- Front of the controller in a toy robot's chest.
- Datum: centre of the joint with the rear half; x across, y up, z forward.
- Rear half's rim: 87.0 × 110.6 mm. Its 2.2 × 9.5 mm tapping screws come from behind at x = ±36.2, y = ±48; their heads rest at z = 3.25, and its posts offer round seats at z = 5.25, 4.76 mm wide at the floor and 1.5 mm deep.
- Jacks, 12 mm wide, reach z = 10.25: on top at x = -20, 0, 20; on both sides at y = -6.7 and -24.9.
- Below: a USB socket 12 mm wide at x = -14, also to z = 10.25, and a switch lever with 2 mm travel at x = 16. The lever is 2 mm wide and lies at z = 7.3 to 8.8; below it a tongue on the rear half, 5.2 mm wide, closes its opening up to z = 6.75.
- Circuit board: front at z = 11.85.
- Key panel: 62.4 × 87.4 × 1.5 mm, centred at y = 1, its back at z = 15.85. It is glued in. Behind it a silicone key mat, 60.2 × 85.2 mm, reaches to the circuit board.
- A buzzer inside must be heard.
- Children press the keys and drop it. 20,000 a year.

The connectors all cross the joint with the rear half, so I let their openings run out to this shell's rim. The mould's core then forms them without slides. A jack's opening is 12.6 mm wide at the rim and narrows slightly with draft.

The shell is ABS with 2 mm sides and a 2.1 mm front. The key panel lies in a recess on a ledge 1 mm wide, flush with a rim raised 0.7 mm above the face, so its edge can't be picked at.

Four round bosses reach down to the rear half's seats, which centre the shell. Their 1.7 mm pilots take 7.5 mm of screw, and no screw shows from the front.

For the buzzer, each side has a sloping hollow with seven slots, 1.7 mm wide at the front and narrowing with draft to 1.4 mm inside. They are cut straight forward, in the direction in which the mould opens.

CAD program (CadQuery, mm):

```python
"""Front shell. The joint with the rear half lies at z = 13.75 here: take off 13.75 for the brief's z."""

import math
import cadquery as cq

U = 12.5  # pitch of the construction set's grid
PLAY = 0.05  # between neighbours on the grid
DRAFT = 0.6


def polar(radius, angle):
    return radius * math.cos(math.radians(angle)), radius * math.sin(math.radians(angle))


JACK_WIDE = 12
PILOT_D = 1.7


def notch(wide, deep, past=0.5):
    """A drafted opening that runs into a rim: wide at the rim."""
    less = deep * math.tan(math.radians(1))
    return [(-wide / 2, -past), (wide / 2, -past), (wide / 2 - less, deep), (less - wide / 2, deep)]


BOX_X, BOX_Y, BOX_R, BOX_WALL = 3.5 * U - PLAY, 55.5, 4, 2
PEG_LEVEL, SEAM, CEILING, FACE, BEZEL = -U / 2, 13.75, 28.3, 30.4, 31.1
BOX_SCREWS = [(x, y) for x in (-36.2, 36.2) for y in (-48, 48)]
BOSS_FOOT = 19
SCOOP_Y, SCOOP_LONG, SCOOP_IN, SCOOP_FOOT, SLATS, SLAT_PITCH = 22, 30, 35.8, 17, 7, 3.3
PANEL_Y, PANEL_X, PANEL_HALF, PANEL_THICK, LEDGE = 1, 31.2, 43.7, 1.5, 1
BOARD_AT = 24
PORT_PITCH, PORT_OUT, SIDE_PORTS = 20, 0.7, (-6.7, -24.9)
PORTS = {**{name: (k * PORT_PITCH, BOX_Y + PORT_OUT, 90) for k, name in zip((-1, 0, 1), "ABC")},
         **{str(2 * side + k + 1): ((2 * side - 1) * (BOX_X + PORT_OUT), y, 180 - 180 * side) for side in (0, 1) for k, y in enumerate(SIDE_PORTS)}}
USB_X = -14
USB_WIDE = 12
SLIDER_AT = (16, -50.3)
SLIDER_MID = 2.2
SLIDER_TRAVEL = 2
FRONT_NOTCHES = [*[(*port, JACK_WIDE, BOARD_AT + 0.1) for port in PORTS.values()], (USB_X, -BOX_Y, 270, USB_WIDE, BOARD_AT + 0.1),
                 (SLIDER_AT[0], -BOX_Y, 270, SLIDER_TRAVEL + 3, BOARD_AT - SLIDER_MID + 1.3)]


def box_outline(z, less=0.0):
    """The case is widest at PEG_LEVEL, in the rear half, and narrows from there with draft."""
    less += abs(z - PEG_LEVEL) * math.tan(math.radians(DRAFT))
    return rounded(z, BOX_X - less, BOX_Y - less, BOX_R - min(less, 2.5))


def rounded(z, half_x, half_y, radius, x=0.0, y=0.0):
    outline = cq.Sketch().rect(2 * half_x, 2 * half_y).vertices().fillet(radius)
    return outline.moved(cq.Location(cq.Vector(x, y, z)))


def between(*outlines):
    return cq.Workplane("XY").placeSketch(*outlines).loft(ruled=True)


def scoops(more=0.0):
    """The sloping hollows at both sides that hold the sound slots."""
    hollow = between(rounded(SCOOP_FOOT - 2 * more, 10, SCOOP_LONG / 2 - 1.5 + more, 2 + more, BOX_X + 10, SCOOP_Y),
                     rounded(BEZEL + 0.5, 10, SCOOP_LONG / 2 + more, 2 + more, SCOOP_IN + 10 - 1.1 * more, SCOOP_Y))
    return hollow.union(hollow.mirror("YZ"))


def front_room():
    return between(box_outline(SEAM - 1, BOX_WALL), box_outline(CEILING, BOX_WALL)).cut(scoops(1.7))


def wall_notch(x, y, facing, wide, level):
    """An opening in a side wall, from the seam to level."""
    plane = cq.Plane(origin=(x, y, SEAM), xDir=(*polar(1, facing + 90), 0), normal=(*polar(1, facing), 0))
    return cq.Workplane(plane).polyline(notch(wide + 0.6, level - SEAM)).close().extrude(BOX_WALL + 1.6, both=True)


def jigsaw(x, y, along, long, deep=0.3):
    """A fine groove with a knob, like the joint of a jigsaw."""
    line = (
        cq.Workplane("XY")
        .rect(long, 0.6).extrude(deep)
        .moveTo(0, 0.7).circle(1.7).extrude(deep)
        .cut(cq.Workplane("XY").center(0, 0.7).circle(1.1).extrude(deep))
        .cut(cq.Workplane("XY").rect(1.7, 2.4).extrude(deep))
        .cut(cq.Workplane("XY").center(0, -1.3).rect(4, 2).extrude(deep))
    )
    return line.rotate((0, 0, 0), (0, 0, 1), along).translate((x, y, FACE - deep))


shell = (
    between(box_outline(SEAM), box_outline(FACE - 1), box_outline(FACE, 1.2))
    .union(between(rounded(FACE - 0.1, PANEL_X + 2.8, PANEL_HALF + 3.2, 5.5, y=PANEL_Y),
                   rounded(BEZEL, PANEL_X + 1.7, PANEL_HALF + 2, 4.5, y=PANEL_Y)))
    .cut(scoops())
    .cut(front_room())
)

# panel seat and window
seat = rounded(BEZEL - PANEL_THICK, PANEL_X + 0.1, PANEL_HALF + 0.1, 3, y=PANEL_Y)
window = rounded(CEILING, PANEL_X - LEDGE, PANEL_HALF - LEDGE, 2, y=PANEL_Y)
shell = shell.cut(cq.Workplane("XY").placeSketch(seat).extrude(3))
shell = shell.cut(cq.Workplane("XY").placeSketch(window).extrude(3))

# sound slots, narrowing inward with draft
slot_deep = BEZEL - SEAM - 2
less = 2 * slot_deep * math.tan(math.radians(DRAFT))
slot = between(cq.Sketch().rect(4.8 - less, 1.7 - less).moved(cq.Location(cq.Vector(0, 0, -slot_deep))),
               cq.Sketch().rect(4.8, 1.7)).val()
shell = shell.cut(
    cq.Workplane("XY", origin=(0, SCOOP_Y, BEZEL))
    .rarray(2 * (SCOOP_IN + 3.3), SLAT_PITCH, 2, SLATS)
    .eachpoint(lambda loc: slot.moved(loc))
)

# engraved marks
for x in (-PORT_PITCH, 0, PORT_PITCH):
    shell = shell.cut(jigsaw(x + 3, BOX_Y - 4.4, 270, 5.6))
for y in SIDE_PORTS:
    for s in (1, -1):
        shell = shell.cut(jigsaw(s * (BOX_X - 5.8), y - 1, 180, 7.6))
shell = shell.cut(jigsaw(SLIDER_AT[0] - 9, 5.4 - BOX_Y, 270, 7.4))
shell = shell.cut(
    cq.Workplane("XY", origin=(-21, 5.8 - BOX_Y, FACE - 0.3)).slot2D(13, 5).slot2D(11.8, 3.8).extrude(0.3)
)

# screw bosses
boss = cq.Solid.makeCone(2.3, 2.5, CEILING - BOSS_FOOT + 0.2)
feet = cq.Workplane("XY", origin=(0, 0, BOSS_FOOT)).pushPoints(BOX_SCREWS)
shell = shell.union(feet.eachpoint(lambda loc: boss.moved(loc)))
shell = shell.cut(
    cq.Workplane("XY", origin=(0, 0, BOSS_FOOT)).pushPoints(BOX_SCREWS).circle(PILOT_D / 2).extrude(CEILING - BOSS_FOOT)
)

for opening in FRONT_NOTCHES:
    shell = shell.cut(wall_notch(*opening))

result = shell
```
